A small robot chair is built on a box with an open front. The rear wall closes the back and has to keep the box square. Datum: middle of the wall's lower edge; x across, z up.
- The box is 305 wide; the wall reaches 306 up to the underside of the seat.
- Side walls and floor, each 12 thick, end in the wall's plane, flush with its edges.
- A battery case hangs on the rear face. It takes 2.9 mm screws at x ±85, z 70 and 160, driven from inside the box. It weighs about 0.4 kg.
- Two leads pass through at x 0, z 151, in a grommet for an 8 mm hole.
- The backrest's two uprights lie flat on the rear face from z 236 up, between 125 and 150 either side of the middle. Screw heads under them must be flush.
- A sideways push of 50 N at the seat must not rack the box.
- The rear is in view. Make 30 a year.

A flat panel fixed on three sides is the simplest brace for an open box. Under 50 N the shear is 50 / (305 × 6) = 0.03 MPa, so strength doesn't set the thickness. The screws do: a countersink for a 3 mm head is 1.5 mm deep, and 6 mm plywood leaves 4.5 mm under it.

Nine screws hold it, three into each side wall and three into the floor. They lie 6 mm from the edges, on the middle of the 12 mm panels behind. A 4 mm dowel on each side, at z 225, places the wall before it is glued.

The four case holes are plain 3.2 mm, because those screws come from the other side. An 8 mm hole takes the grommet. Everything is routed from behind in one set-up, countersinks included. The wall is then painted dark.

The part in OpenSCAD (millimetres):

```openscad
// Rear wall, drawn flat: y is the brief's z plus 35, and the rear face is at z = -6.

$fn = 96;

WIDTH = 305;
PLY = 12;
THIN_PLY = 6;
CLEARANCE = 35;
WALL_HEIGHT = 294;
DECK = CLEARANCE + PLY;
SEAT_UNDER = DECK + WALL_HEIGHT;
SIDE = WIDTH / 2;
WALL_X = SIDE - PLY / 2;
REAR_SCREW_Z = [110, 210, 310];
REAR_SCREW_X = [-75, 0, 75];
LEAD_HOLE = 8;
BATTERY_HOLE = [0, 186];
CLEAR_3 = 3.2;
SINK_3 = 6.2;
DOWEL_D = 4;
REAR_DOWEL_Z = 260;
FLOOR_MID = CLEARANCE + PLY / 2;
CASE_SIZE = [180, 100];
CASE_Z = 150;
CASE_CORNER = 5;
CASE_HOLES = [CASE_SIZE[0] - 2 * CASE_CORNER, CASE_SIZE[1] - 2 * CASE_CORNER];
eps = 0.01;

function corners(size, centre = [0, 0]) =
    [for (i = [-1, 1], j = [-1, 1]) [centre[0] + i * size[0] / 2, centre[1] + j * size[1] / 2]];

SIDES = [-1, 1];
REAR_WALL_SCREWS = concat(
    [for (s = SIDES, z = REAR_SCREW_Z) [s * WALL_X, z]],
    [for (x = REAR_SCREW_X) [x, FLOOR_MID]]
);
REAR_WALL_HOLES = corners(CASE_HOLES, [0, CASE_Z]);
REAR_DOWELS = [for (s = SIDES) [s * WALL_X, REAR_DOWEL_Z]];

// A through hole with a 90 degree countersink, its head at z = 0 and its shank along +z.
module countersunk_hole(d, sink_d, depth) {
    rotate_extrude()
        polygon([
            [0, -eps],
            [sink_d / 2 + eps, -eps],
            [d / 2, (sink_d - d) / 2],
            [d / 2, depth + eps],
            [0, depth + eps]
        ]);
}

module wall_profile() {
    difference() {
        translate([-SIDE, CLEARANCE])
            square([WIDTH, SEAT_UNDER - CLEARANCE]);
        for (p = REAR_WALL_HOLES)
            translate(p) circle(d = CLEAR_3);
        for (p = REAR_DOWELS)
            translate(p) circle(d = DOWEL_D);
        translate(BATTERY_HOLE) circle(d = LEAD_HOLE);
    }
}

module wall() {
    difference() {
        translate([0, 0, -THIN_PLY])
            linear_extrude(height = THIN_PLY)
                wall_profile();
        for (p = REAR_WALL_SCREWS)
            translate([p[0], p[1], -THIN_PLY])
                countersunk_hole(CLEAR_3, SINK_3, THIN_PLY);
    }
}

wall();
```
